A round cable, 3.1 mm over its jacket, enters the front wall of a small instrument, and this part leads it in and presses a clamping ring onto it. The wall has an M5 × 0.5 hole, tapped 3.1 mm deep from its outer face; the ring, 4.2 mm in outside diameter, is fully closed when its outer end has been pushed to 2.5 mm below that face, and the part must come to a firm stop there. A fitter starts it with the fingers and tightens it with a small tool, with at most 6 mm of room in front of the wall. The cable may be bent by hand where it leaves; 600 pieces a year, in room air.

A short threaded tube with a collar does this, turned from brass C360 and nickel-plated.

The stem enters exactly 2.5 mm, and a 5.5 mm collar then seats on the wall, so the clamping ring is always closed by the same amount. Behind the thread a relief of 4.3 mm diameter and 0.9 mm length lets the collar come right down. The wall there is (4.3 − 3.2) / 2 = 0.55 mm.

The bore is 3.2 mm, 0.1 mm over the jacket, and both mouths are chamfered 0.2 mm so that a bent cable does not meet a sharp edge.

Outside it stands 4 mm proud. A knurl of 5.5 mm diameter serves the fingers, two flats 4.5 mm apart take a spanner, and the nose tapers to 4.1 mm.

The part in CadQuery (millimetres):

```python
"""Cable bushing."""

import math

import cadquery as cq

BUSH_BORE = 3.2
BUSH_OUT = 4
NOSE_D = 4.1
COLLAR_L = 0.4
NECK_D = 4.8
BUSH_FLATS = 4.5
KNURL_D, KNURL_START, KNURL_END = 5.5, 0.9, 2.7
KNURL_TEETH, KNURL_ROWS, KNURL_DEPTH, RING_DEPTH = 36, 4, 0.09, 0.15
BUSH_THREAD = 5
BUSH_IN = 2.5
RELIEF_D = 4.3
RELIEF_L = 0.9
BUSH_MOUTH = 0.2  # both ends of the bore spare the jacket
BUSH_LEAD = (BUSH_THREAD - RELIEF_D) / 2
RINGS = [KNURL_START + k * (KNURL_END - KNURL_START) / KNURL_ROWS for k in range(1, KNURL_ROWS)]

# vee rings across the knurl
ring_half = RING_DEPTH / math.sqrt(3)
vees = []
for z in RINGS:
    vees += [(KNURL_D, z - ring_half), (KNURL_D - 2 * RING_DEPTH, z), (KNURL_D, z + ring_half)]

steps = [(BUSH_BORE, BUSH_MOUTH - BUSH_IN), (BUSH_BORE + 2 * BUSH_MOUTH, -BUSH_IN),
         (RELIEF_D, -BUSH_IN), (BUSH_THREAD, BUSH_LEAD - BUSH_IN), (BUSH_THREAD, -RELIEF_L),
         (RELIEF_D, -RELIEF_L), (RELIEF_D, 0), (KNURL_D, 0), (KNURL_D, COLLAR_L), (NECK_D, COLLAR_L), (NECK_D, KNURL_START),
         (KNURL_D, KNURL_START), *vees, (KNURL_D, KNURL_END), (NOSE_D, BUSH_OUT),
         (BUSH_BORE + 2 * BUSH_MOUTH, BUSH_OUT), (BUSH_BORE, BUSH_OUT - BUSH_MOUTH)]
bushing = (
    cq.Workplane("XZ")
    .polyline([(d / 2, z) for d, z in steps])
    .close()
    .revolve(360, (0, 0, 0), (0, 1, 0))
)

# straight knurl
knurl = (
    cq.Workplane("XY")
    .workplane(offset=KNURL_START)
    .polarArray(KNURL_D / 2, 0, 360, KNURL_TEETH)
    .polygon(4, 2 * KNURL_DEPTH)
    .extrude(BUSH_OUT)
)

# spanner flats
flats = (
    cq.Workplane("XY")
    .workplane(offset=COLLAR_L)
    .rarray(BUSH_FLATS + KNURL_D, 1, 2, 1)
    .rect(KNURL_D, KNURL_D)
    .extrude(BUSH_OUT)
)

result = bushing.cut(knurl).cut(flats)
```
